Design the swinging arm that carries a peeling blade round an apple. The datum is its pivot, a 4.85 mm pin between cheeks 31.3 mm behind and 14.8 mm ahead of the blade's middle. The apple's axis is 90 mm above and 21 mm inward, its radius 25 to 45 mm; the skin moves upward at the blade.

The blade, a loop 16.2 mm wide inside, has tabs on a flat seat under an M5 screw; its edge is 33 mm ahead of that and 6.8 mm below. The arm must ride on the skin 3.5 mm short of it.

A torsion spring round the pivot, 10.6 mm in bore, gives 7 N at the edge. An M4 x 20 stop screw meets an anvil 15 to 21 mm inward, 1.4 mm up; a beam, 3.4 mm thick, lies 6.6 mm below, its near side 10.5 mm inward. A latch pin, 3 mm, sits 7.5 mm inward and 9.5 mm up when the arm's stem is upright. Juice; 100,000 a year.

So many faces in one piece point to a die casting: A380, powder coated, parted on the middle plane with 1.5 degrees of draft, or about 1 on the sleeve.

A 9.4 mm sleeve, 45.3 mm long, fills the space between the cheeks, guides the arm and fits inside the spring. The stem, 7 x 9 mm, rises and then bends outward round the fruit. The head reaches back inward, which puts the edge 87 mm from the pin and nearly above it. The cut's upward drag then passes close to the pin on the smallest fruit and about 20 mm outside it on the largest. So it hardly lifts the arm against the spring, but presses it inward with up to a quarter of its own force; the nose, on the skin, limits the depth.

The head is 15.6 mm wide, 0.3 mm clear of the loop on each side, and 6.5 mm thick for the M5 thread. Its nose ends 29.5 mm ahead of the screw and rides on the skin.

A foot toward the fruit, 6.6 mm thick, takes the M4 stop screw. Below it a toe lands on the frame if that screw is taken out, and a heel ends the outward swing. The latch pin has a blind hole 6.5 mm deep.

CAD program (FreeCAD, mm):

```python
"""Peeling arm, drawn about its pin with the stem upright: x outward, y up, z ahead from the blade's middle.

In use it leans outward, by 5 degrees on its stop screw and by more on the fruit.
"""

import FreeCAD as App
import Part
from FreeCAD import Vector
from math import cos, radians, sin, tan

DRAFT = 1.5
SLOPE = tan(radians(DRAFT))
END_X = 119.5
END_T = 4.2
LUG_X = 66
LUG_T = 4.2
PIN_D = 5
ARM_X, ARM_W, STEM_T, SLEEVE_D = 101, 9, 7, 9.4
TOE_AND_HEEL = [(0, 2), (-12.5, -4.2, 1.4), (-12.5, -7.6, 1.4), (-4.3, -6.5, 2), (-4.5, -13.4, 1.4), (-0.8, -13.4, 1.4), (2.5, 0)]
SCREW_U = -17
FOOT_V = 6.2
FOOT_T = 6.6
HEAD_AT = (22.5, 87)
HEAD_ANGLE = 10
HEAD_W = 15.6
HEAD_T = 6.5
NOSE_L = 29.5
LOOP_R = 8.1
TAB_W = 4.5
TAB_R = 0.8
LOCK_AT = (-7.5, 9.5)
LOCK_SHANK, LOCK_DEPTH = 3, 6.5
HEAD = App.Placement(
    Vector(*HEAD_AT, 0),
    App.Rotation(
        Vector(0, 0, -1),
        Vector(-cos(radians(HEAD_ANGLE)), sin(radians(HEAD_ANGLE)), 0),
        Vector(sin(radians(HEAD_ANGLE)), cos(radians(HEAD_ANGLE)), 0),
        "ZXY",
    ),
)
SLEEVE_FROM, SLEEVE_TO = LUG_X + LUG_T - 0.1 - ARM_X, END_X - END_T + 0.1 - ARM_X


def outline(corners, inset=0):
    """A closed wire through corners (x, y) or (x, y, radius), counterclockwise, its sides moved in by inset."""
    points = [Vector(*c[:2]) for c in corners]
    bends = []
    for i, corner in enumerate(corners):
        p = points[i]
        radius = corner[2] if len(corner) > 2 else 0
        back = (points[i - 1] - p).normalize()
        ahead = (points[(i + 1) % len(points)] - p).normalize()
        half = back.getAngle(ahead) / 2
        bisector = (back + ahead).normalize()
        shift = inset if ahead.cross(back).z > 0 else -inset
        p = p + bisector * (shift / sin(half))
        if radius:
            radius -= shift
            start = p + back * (radius / tan(half))
            middle = p + bisector * (radius / sin(half) - radius)
            end = p + ahead * (radius / tan(half))
            bends.append((start, middle, end))
        else:
            bends.append((p,))
    edges = []
    for i, bend in enumerate(bends):
        edges.append(Part.LineSegment(bends[i - 1][-1], bend[0]).toShape())
        if len(bend) == 3:
            edges.append(Part.Arc(*bend).toShape())
    return Part.Wire(edges)


def drilled(d, depth):
    """What a twist drill takes out, from z = 0 upward."""
    return Part.makeCylinder(d / 2, depth).fuse(Part.makeCone(d / 2, 0, 0.3 * d, Vector(0, 0, depth)))


def drafted(corners, width, edge=0):
    """A profile on the parting plane, drawn out to both sides with draft, its edges rounded."""
    side = outline(corners, width / 2 * SLOPE)
    side.translate(Vector(0, 0, width / 2))
    body = Part.makeLoft([outline(corners), side], True, True)
    if edge:
        top = max(body.Faces, key=lambda f: f.CenterOfMass.z)
        body = body.makeFillet(edge, top.Edges)
    return body.fuse(body.mirror(Vector(0, 0, 0), Vector(0, 0, 1)))


def on_head(y, z, radius=0):
    """A corner of the arm's side view, given along and above its head."""
    p = HEAD.multVec(Vector(0, y, z))
    return p.x, p.y, radius


def arm_head():
    """The seat for the loop's tabs, and the nose that rides on the skin."""
    half, ridge = HEAD_W / 2, (LOOP_R - TAB_R - TAB_W) * SLOPE
    side = [(-18.5, ridge, 2.5), (13, ridge, 3), (19, -4.6, 3), (NOSE_L + 3, -4.6, 1.2), (NOSE_L + 3, -8.2, 1.2), (17, -8.2, 3),
            (12, -HEAD_T, 3), (-18.5, -HEAD_T, 1.5)]
    plan = [(-half - 1, -20), (half + 1, -20), (half + 1, 5), (half - 2, NOSE_L, 6), (2 - half, NOSE_L, 6), (-half - 1, 5)]
    block = Part.Face(outline(plan)).extrude(Vector(0, 0, 20))
    block.Placement = HEAD * App.Placement(Vector(0, 0, -10), App.Rotation())
    return drafted([on_head(*corner) for corner in side], HEAD_W, 0.7).common(block)


def arm_casting():
    s, r, top = STEM_T / 2, SLEEVE_D / 2, FOOT_V + FOOT_T
    stem = [(s, 0), (s, 29, 16), on_head(-18, -22, 22), on_head(-18, -3), on_head(-12, -3), on_head(-12, -20, 16), (-s, 31.7, 22)]
    foot = [(-s, top, 1.5), (SCREW_U - 5, top, 1), (SCREW_U - 5, FOOT_V, 1.5), (-9, FOOT_V, 2), (-s, 1)]
    sleeve = Part.makeCone(r - 0.4, r + 0.1, -SLEEVE_FROM, Vector(0, 0, SLEEVE_FROM)).fuse(
        Part.makeCone(r + 0.1, r - 0.2, SLEEVE_TO)
    )
    return (
        drafted(stem + foot, ARM_W, 0.7)
        .fuse(drafted(TOE_AND_HEEL, ARM_W - 3))
        .fuse(arm_head())
        .fuse(sleeve)
        .removeSplitter()
    )


arm = arm_casting().cut(
    Part.makeCylinder(PIN_D / 2, SLEEVE_TO - SLEEVE_FROM + 2, Vector(0, 0, SLEEVE_FROM - 1))
)
arm = arm.cut(drilled(LOCK_SHANK, LOCK_DEPTH).translated(Vector(*LOCK_AT, -ARM_W / 2)))
arm = arm.cut(
    Part.makeCylinder(2, FOOT_T + 1, Vector(SCREW_U, FOOT_V - 0.5, 0), Vector(0, 1, 0))  # M4
)
arm = arm.cut(
    Part.makeCylinder(
        2.5,  # M5
        HEAD_T + 1,
        HEAD.multVec(Vector(0, 0, -HEAD_T - 0.5)),
        HEAD.Rotation.multVec(Vector(0, 0, 1)),
    )
)

result = arm.removeSplitter()
Part.show(result)
```
